Axle of a flanged guide roller that runs along a railway rail.

- Bracket: two ears, each 6 mm thick with a 15.4 mm hole; outer faces 77 mm apart.
- Between the ears: two 15 x 35 x 11 mm ball bearings with a sleeve and spacers. The whole stack must be clamped tight, so that only the roller turns.
- Rail push: 500 N along the axle at the roller's 43 mm flange radius, a tilt of 21.5 N m.
- The roller must come off in a yard with two spanners, and must not work loose from vibration.
- Outdoors all year.
- 240 a year.

The bearings fix the diameter at 15 mm, made 0.02 mm under so that they slide on by hand. Strength hardly matters: even if the full tilt bent one section between the ears, it would see 21.5 N m on 15 mm, or 65 MPa. C45 also gives a sound thread.

I turn it from hexagon bar, 24 mm across flats. The head, 6 mm thick, is then simply bar left standing, and takes the first spanner. The other end has an M12 thread for a lock nut and washer.

The plain part is 74.5 mm long and ends 2.5 mm inside the far ear's outer face. The washer therefore bears on the ear and not on the axle's step, and the nut clamps the whole stack. A 9.4 mm relief lets the thread run out. The end stands 20 mm beyond the ear, which covers a tall lock nut. The exposed head is powder coated; seat and thread are masked. That leaves them bare, and bare C45 rusts outdoors: with only 0.02 mm of play a dry axle can seize in its bearings, and the nut on its thread, and the roller then no longer comes off in the yard. I therefore have seat, relief and thread coated with waterproof grease at every assembly, and the thread's open end once more when the nut is tight. The lock nut has a nylon ring, which still grips a greased thread.

The part in CadQuery (millimetres):

```python
"""Roller axle. Its unpainted seat, relief and thread get waterproof grease at every assembly."""

import cadquery as cq

LEAD_IN = 0.5
SLIP_FIT = 0.02
ROLLER_BEARING = (15, 35, 11)  # 6202
TIP_T = 6
ROLLER_Z = (-35, 26)
ROLLER_SPACER = (20, 2)
ROLLER_AXLE_HEAD, ROLLER_AXLE_THREAD = (24, 6), 20
ROLLER_AXLE_RELIEF = (9.4, 3.5)  # DIN 76 for M12
EAR_TOP, EAR_BOTTOM = ROLLER_Z[1] + ROLLER_SPACER[1] + TIP_T, ROLLER_Z[0] - ROLLER_SPACER[1] - TIP_T

ROLLER_AXLE_NECK = EAR_BOTTOM + ROLLER_AXLE_RELIEF[1] - 1

d, (flats, height), (relief, width), neck = ROLLER_BEARING[0] - SLIP_FIT, ROLLER_AXLE_HEAD, ROLLER_AXLE_RELIEF, ROLLER_AXLE_NECK

seat = (
    cq.Workplane("XY", origin=(0, 0, neck))
    .circle(d / 2)
    .extrude(EAR_TOP - neck)
    .faces("<Z")
    .edges()
    .chamfer(LEAD_IN)
)
groove = cq.Workplane("XY", origin=(0, 0, neck - width)).circle(relief / 2).extrude(width)
thread = (
    cq.Workplane("XY", origin=(0, 0, EAR_BOTTOM - ROLLER_AXLE_THREAD))
    .circle(12 / 2)
    .extrude(neck - width - (EAR_BOTTOM - ROLLER_AXLE_THREAD))
    .faces("<Z")
    .edges()
    .chamfer(1.2)
)
head = (
    cq.Workplane("XY", origin=(0, 0, EAR_TOP))
    .polygon(6, flats, circumscribed=True)
    .extrude(height)
    .rotate((0, 0, 0), (0, 0, 1), 30)
)

result = seat.union(groove).union(thread).union(head)
```
